Close the rear end of a small rover's electronics box, a folded aluminium tray 152 mm wide inside with 1.5 mm inside bend radii. Measured from the middle of its inner floor, the lid's underside is 97.5 mm up, and a frame of turned-in strips leaves an end opening 129 mm wide that starts 11.5 mm up; the panel lies against the frame's inside. M3 screws come through the 1.5 mm strips at 69 mm either side, 18.5 mm up, and at 58 mm either side, 7 mm up. A wireless card's aerial sits 9.5 mm inside the frame and must reach the hall's network through this panel. Use is indoors and dry, and 20 are needed a year.

The aerial settles the material: a metal panel would block its signal. Acetal sheet passes the signal and takes threads directly, so the four screws need no nuts behind them.

At 6 mm thick the panel gives an M3 screw two diameters of thread and still leaves 3.5 mm to the aerial. It is laser-cut, and the four holes are drilled and tapped.

The outline is 149 x 95.7 mm with 2 mm corners. It stops 1.5 mm short of each wall and of the floor, so that it lies flat on the frame instead of riding up on the bend radii. Its top edge ends 0.3 mm under the lid, which can then shut on the box and not on the panel.

The part in FreeCAD (millimetres):

```python
"""Rear panel. Plastic, to let the radio through.
x runs across the box from its middle, y up from the ground under the rover, and z into the box from the frame. The box's inner floor is at y = 101.5."""

import FreeCAD as App
import Part
from FreeCAD import Vector

SHEET, BEND_R = 1.5, 1.5
FOLD = SHEET + BEND_R  # what a square bend takes off an outside size
PLATE = 6
SLIP = 0.3
BOX_W = 155
BOX_Z = 100
BOX_TOP = 199
PANEL_SCREWS = [(s * y, z) for s in (-1, 1) for y, z in ((69, 120), (58, 108.5))]


def span(x0, x1, y0, y1, r):
    """A plate between four edges, with rounded corners."""
    plate = Part.makeBox(x1 - x0, y1 - y0, PLATE, Vector(x0, y0, 0))
    corners = [e for e in plate.Edges if e.BoundBox.ZLength > PLATE / 2]
    return plate.makeFillet(r, corners)


def holes(d, points):
    """Round holes through the plate."""
    return [Part.makeCylinder(d / 2, PLATE + 2, Vector(x, y, -1)) for x, y in points]


panel = span(FOLD - BOX_W / 2, BOX_W / 2 - FOLD, BOX_Z + FOLD, BOX_TOP - SLIP, 2)
panel = panel.cut(holes(3, PANEL_SCREWS))

result = panel
Part.show(result)
```
